On the shaft of each wheel motor in a floor robot sits the first gear of the reduction. The shaft is 2.0 mm thick, knurled, and ends 7.5 mm above the motor's face, which is the datum; a fixed floor lies at 2.0 mm. The mating gear is acetal, module 0.6, 20°, with 47 teeth and a profile shift of −0.35. Its axis is 17.7 mm away, its teeth lie from 2.5 to 6.0 mm, and the stage must reduce 3.92 to 1. The motor runs at 5,000 rpm in both directions; at a stalled wheel the pinion passes about 12 N·mm. The box is greased and closed. Two go into each robot, 100,000 a year.

47 / 3.92 gives 12 teeth. So few would be undercut at 20°, so the profile is shifted by +0.35, which also matches the mating gear's −0.35 and keeps the centre distance at 17.7 mm.

The load is small: 12 / 3.6 = 3.3 N at the pitch circle. At 5,000 rpm noise and wear matter more, and plain PA6 runs well against acetal. Moulding gives the teeth without cutting. A flank drawn as one arc through its points at root, pitch circle and tip would stand up to 0.03 mm proud of the involute between pitch circle and tip, and that adds noise. So the model draws each flank as a spline through nine points of the true involute (module 0.6, 20°, 12 teeth, shift +0.35, teeth thinned by 0.05 mm), and the mould is cut to it. Inside the base circle, where the gears don't touch, the flank runs straight to the root.

The gear is 4.2 mm long, 0.7 more than its partner's face, so the mesh stays full if it is pressed on slightly off its place. The bore is 1.95 mm: 0.05 of interference and the shaft's knurl carry the torque. About 2 mm of nylon remains between bore and tooth root, enough to take the press fit. The end of the bore that goes on first has a lead-in.

The model, in CadQuery:

```python
"""Wheel pinion. Its end towards the motor is on z = 0, which lies 2.3 mm above the motor's face."""

from math import acos, cos, degrees, pi, radians, sin, tan
import cadquery as cq

PRESS = 0.05
MODULE = 0.6
PINION_TEETH = 12
SHIFT = 0.35
BACKLASH = 0.1
GEAR_FACE = 3.5
WHEEL_MOTOR = dict(d=24.4, length=31, pilot=6.4, shaft=2.0, out=7.5, holes=17, tail=7)  # size 370


def polar(r, angle):
    return r * cos(radians(angle)), r * sin(radians(angle))


def gear_sketch(teeth, shift=0.0):
    """Involute teeth of 20 degrees, the first one on +x. The root lies inside the base circle, and a radial line joins it to each flank."""
    pitch_r = MODULE * teeth / 2
    base, tip, root = pitch_r * cos(radians(20)), pitch_r + MODULE * (1 + shift), pitch_r - MODULE * (1.25 - shift)
    involute = lambda r: tan(acos(base / r)) - acos(base / r)
    half = lambda r: degrees((MODULE * (pi / 2 + 2 * shift * tan(radians(20))) - BACKLASH / 2) / (2 * pitch_r) + involute(pitch_r) - involute(max(r, base)))
    radii = [base + (tip - base) * (k / 8) ** 2 for k in range(9)]  # closest at the base circle, where the involute bends most
    outline = cq.Workplane("XY").moveTo(*polar(root, -half(root)))
    for a in (360 * k / teeth for k in range(teeth)):
        outline = (
            outline.lineTo(*polar(base, a - half(base)))
            .spline([polar(r, a - half(r)) for r in radii[1:]], includeCurrent=True)
            .lineTo(*polar(tip, a + half(tip)))
            .spline([polar(r, a + half(r)) for r in radii[-2::-1]], includeCurrent=True)
            .lineTo(*polar(root, a + half(root)))
            .lineTo(*polar(root, a + 360 / teeth - half(root)))
        )
    return outline.close()


shaft = WHEEL_MOTOR["shaft"]
lead = 0.3

result = (
    gear_sketch(PINION_TEETH, SHIFT)
    .extrude(GEAR_FACE + 0.7)
    .faces(">Z")
    .workplane(origin=(0, 0, 0))
    .hole(shaft - PRESS)
    .faces("<Z")
    .edges("%CIRCLE")
    .chamfer(lead)
)
```
